A robot of 324 kg, stand included, is lifted by two eyes, one on each side of its shoulder. A beam keeps both slings upright, so each eye takes 1.6 kN. I want a factor of two against yield.

Each eye bolts to an upright machined face. Datum is the axis of a pin that ends 1 mm below that face and has an M10 thread; your piece also clamps this pin. An M6 thread lies 16 mm below the axis and 16 mm toward the robot's front, so it is on the left on one side and on the right on the other. The face ends 18 mm above the axis. A gearbox cover stands out from 28 mm below it.

A coil spring rises from the pin, its outer side 21 mm behind the face; the hook must keep off it. The hook needs a 25 mm hole. 2,000 pieces a year, indoors.

One piece should serve both sides, so it has an M6 clearance hole on the left and on the right, and uses one. It is S235, 54 mm wide and 8 mm thick, laser-cut and bent once.

The flat part ends 25 mm below the pin axis, 3 mm clear of the cover. Above the face the ear leans out by 40°, with a 16 mm inside radius. That puts the eye about 47 mm from the spring's coils instead of 25 mm, which gives the hook room.

The lean costs bending. The hook pulls at the upper rim of the eye, up to 34 mm outside the middle of the sheet, so 1,600 N gives 54,400 Nmm. On a section of 54 × 8 mm that is about 94 MPa, plus 4 MPa of direct pull, against a yield of 235 MPa. That is a factor of 2.4 in the bend, but only with upright slings. A 6 mm sheet would bear about 163 MPa there, a factor of only 1.4, and miss the factor of two. The rim of the eye is to be proved by a test load.

The eye is 28 mm, with 8 mm of steel above it and 13 mm beside it. Tumbling takes the sharp edges off.

CAD program (build123d, mm):

```python
"""Lifting lug."""

from functools import cache
from build123d import *

STOCK = 3
CLEAR = {3: 3.4, 4: 4.5, 5: 5.5, 6: 6.6, 8: 9, 10: 11, 12: 13.5, 16: 18.5}
ANCHOR_Z = 168
LUG_SCREW = (-16, 152)
LUG_WIDTH, LUG_SHEET, LUG_FOOT, LUG_KNEE, LUG_BEND, LUG_EAR, LUG_EYE, LUG_RIM = 54, 8, 143, 186, 40, 49, 28, 22
O = (0, 0)


def outline(*corners):
    """A face through corners (x, y) or (x, y, radius)."""
    with BuildSketch() as sketch:
        Polygon(*[c[:2] for c in corners], align=None)
        for x, y, radius in (c for c in corners if len(c) > 2):
            fillet(sketch.vertices().sort_by_distance((x, y, 0))[0], radius)
    return sketch.face()


def pad(shape, start, end, draft=0, edge=0, on=Plane.XY, mode=Mode.ADD):
    """Extrudes a sketch between two levels of a plane; it narrows by the draft, and its far edge is rounded."""
    way = 1 if end > start else -1
    shape = Pos(0, 0, start) * (shape if shape.normal_at().Z * way > 0 else -shape)
    with BuildPart() as lump:
        extrude(shape, abs(end - start), taper=draft)
        if edge:
            fillet(lump.faces().sort_by(Axis.Z)[-(way > 0)].edges(), edge)
    add(on * lump.part, mode=mode)


def spun(profile):
    """A solid of revolution through (radius, z) or (radius, z, chamfer)."""
    points = []
    for before, corner, after in zip(profile[-1:] + profile, profile, profile[1:] + profile[:1]):
        here = Vector(corner[0], 0, corner[1])
        points += [here + (Vector(p[0], 0, p[1]) - here).normalized() * corner[2] for p in (before, after)] if len(corner) > 2 else [here]
    return Solid.revolve(Face(Wire.make_polygon(points)), 360, Axis.Z)


def turned(profile, at=(O,), on=Plane.XY, mode=Mode.ADD):
    solid = spun(profile)
    add([on * Pos(*p) * solid for p in at], mode=mode)


def bored(at, mouth, *steps, on=Plane.XY, lead=0):
    """Holes from a face through steps (diameter, down to level); what stands just proud of the face goes too."""
    way = 1 if steps[0][1] > mouth else -1
    r = steps[0][0] / 2
    rim = [(r + lead, mouth - way * STOCK), (r + lead, mouth), (r, mouth + way * lead)] if lead else [(r, mouth - way * STOCK)]
    wall = [p for (d, z), (after, _) in zip(steps, [*steps[1:], (0, 0)]) for p in ((d / 2, z), (after / 2, z))]
    turned([(0, mouth - way * STOCK), *rim, *wall], at, on, Mode.SUBTRACT)


@cache
def make_lifting_lug():
    """The same lug serves both sides, so it has two small holes.

    The origin lies on the machined face, 168 mm below the pin's axis; y points up and z outward."""
    knee = Pos(0, LUG_KNEE, 3 * LUG_SHEET)
    with BuildPart() as part:
        pad(outline((-LUG_WIDTH / 2, LUG_FOOT, 4), (LUG_WIDTH / 2, LUG_FOOT, 4), (LUG_WIDTH / 2, LUG_KNEE), (-LUG_WIDTH / 2, LUG_KNEE)), 0, LUG_SHEET)
        revolve(part.faces().sort_by(Axis.Y)[-1], Axis(knee.position, (1, 0, 0)), LUG_BEND)
        ear = Plane(knee * Rot(LUG_BEND, 0, 0) * Pos(0, 0, -3 * LUG_SHEET))
        pad(outline((-LUG_WIDTH / 2, 0), (LUG_WIDTH / 2, 0), (LUG_WIDTH / 2, LUG_EAR, 4), (-LUG_WIDTH / 2, LUG_EAR, 4)), 0, LUG_SHEET, on=ear)
        bored([(0, LUG_EAR - LUG_RIM)], LUG_SHEET, (LUG_EYE, 0), on=ear)
        bored([(0, ANCHOR_Z)], LUG_SHEET, (CLEAR[10], 0))
        bored([(s * LUG_SCREW[0], LUG_SCREW[1]) for s in (-1, 1)], LUG_SHEET, (CLEAR[6], 0))
    return part.part


result = make_lifting_lug()
```
